Each of a quadcopter's four motors sits at the end of an arm. Datum: the arm's own M3 bolt, x towards the motor, in mm.

- Motor axis at x = 163. Four M3 screws on a 19 circle, at 45° to the arm, enter from below. A screw head, 5.7 across, turns on the motor's axis and reaches 1.6 below the mounting face; a 7 washer turns 0.1 above that face.
- Thrust: 44 N upward, which may raise the motor by 3 at most. The motor, propeller and foot weigh about 145 g.
- The root is clamped between two flat plates. The arm points 53° off the craft's centre line and meets its neighbour on that line, which passes 23.5 from the bolt.
- Both share an M3 bolt on the line, at (−24.2, −7.0).
- A screw head, 5.5 across, stands at (−17.3, 9.2).
- The arm must come out without opening the plates.
- 48,000 a year, for left and right alike.

Stiffness decides here. At 7 mm thick and 15 to 17 mm wide, carbon-fibre epoxy sheet of 55 GPa bends about 2.3 mm under 44 N. The weakest section is at the bolt hole: 44 × 163 / 111 mm³ gives 65 MPa, low for this laminate.

I rout the arm flat from sheet, booked under phenolic laminate. The sheet's fibres lie at 0/90, and one set must run along the arm, for only that way does it have its 55 GPa. Cut at 45° to them, it has about 15 GPa, and the motor would rise some 8 mm. With no feature on either face, it can be turned over, so one outline serves both sides of the craft.

The root is cut parallel to the centre line, 0.1 mm short of it, and the shared bolt runs half in each arm. Once both bolts are out, the arm slides along that cut. A 6 mm notch in its edge clears the screw head on the way.

The tip widens to 22 mm, which leaves 2.7 mm outside the motor's screw holes, then tapers to 7 mm. An 8 mm centre hole gives the turning screw head 1.15 mm all round, and is wider than the washer above it.

The part in OpenSCAD (millimetres):

```openscad
// Arm. All four are alike: two lie upside down.

$fn = 96;

ARM_T = 7;
BOLT_X = 33;  // each arm's own bolt, under a short standoff
BOLT_Y = 23.5;
KEY_X = 24;  // the bolt that two arms share
STACK = 30.5;
M3_CLEAR = 3.2;
ARM_ANGLE = 53;
ARM_L = 163;
ARM_ROOT_W = 17;
ARM_NECK_W = 15;
MOTOR_PAD_W = 22;
NECK_BACK = 27;
PAD_BACK = 9;
PAD_FRONT = 9.5;
PAD_TIP = 22.5;
TIP_W = 7;
MITRE_FROM = 15;  // the roots meet on the centre line
MITRE_TO = 29.5;
MITRE_GAP = 0.1;
HEAD_NOTCH_D = 6;
MOTOR_PCD = 19;  // standard 19 mm motor mount
SHAFT_HOLE_D = 8;
ARC_STEPS = 16;  // facets in each rounded corner

// The four corners of a hole pattern.
function square_corners(side, x = 0) =
    [for (a = [1, -1], b = [1, -1]) [x + a * side / 2, b * side / 2]];

function unit(v) = v / norm(v);

// The arc of radius r that rounds corner p, between its neighbours a and b.
function round_corner(a, p, b, r) =
    let (
        u = unit(a - p),
        v = unit(b - p),
        half = acos(u * v) / 2,
        centre = p + unit(u + v) * r / sin(half),
        start = p + u * r / tan(half) - centre,
        from = atan2(start.y, start.x),
        turn = sign(cross(p - a, b - p)) * (180 - 2 * half)
    )
    [for (i = [0:ARC_STEPS])
        centre + r * [cos(from + turn * i / ARC_STEPS), sin(from + turn * i / ARC_STEPS)]];

// A face through corners [x, y, radius].
module outline(corners) {
    n = len(corners);
    xy = [for (c = corners) [c[0], c[1]]];
    polygon([for (i = [0:n - 1])
        each round_corner(xy[(i + n - 1) % n], xy[i], xy[(i + 1) % n], corners[i][2])]);
}

// Round holes, to subtract from a sketch.
module drill(places, d) {
    for (p = places) translate(p) circle(d = d);
}

// A point of the frame's plan, in the front left arm's coordinates.
function on_arm(x, y) =
    let (dx = x - BOLT_X, dy = y - BOLT_Y)
    [dx * cos(ARM_ANGLE) + dy * sin(ARM_ANGLE), dy * cos(ARM_ANGLE) - dx * sin(ARM_ANGLE)];

MOTOR_HOLES = square_corners(MOTOR_PCD / sqrt(2), ARM_L);  // the outer two first

heel = on_arm(MITRE_TO, MITRE_GAP);
toe = on_arm(MITRE_FROM, MITRE_GAP);

// The half outline of the arm's tip, about the motor.
tip = [
    [ARM_L + PAD_TIP, TIP_W / 2, 2],
    [ARM_L + PAD_FRONT, MOTOR_PAD_W / 2, 2],
    [ARM_L - PAD_BACK, MOTOR_PAD_W / 2, 8],
    [ARM_L - NECK_BACK, ARM_NECK_W / 2, 40],
];

module arm() {
    linear_extrude(ARM_T)
        difference() {
            outline([
                each tip,
                [toe.x + 7, ARM_ROOT_W / 2, 1],
                [toe.x, toe.y, 1],
                [heel.x, heel.y, 1],
                [heel.x + 7, -ARM_ROOT_W / 2, 6],
                each [for (i = [len(tip) - 1:-1:0]) [tip[i][0], -tip[i][1], tip[i][2]]],
            ]);
            drill(concat([[0, 0], on_arm(KEY_X, 0)], MOTOR_HOLES), M3_CLEAR);
            drill([on_arm(STACK / 2, STACK / 2)], HEAD_NOTCH_D);  // clears a stack screw's head, so that the arm slides out along its mitre
            drill([[ARM_L, 0]], SHAFT_HOLE_D);
        }
}

arm();
```
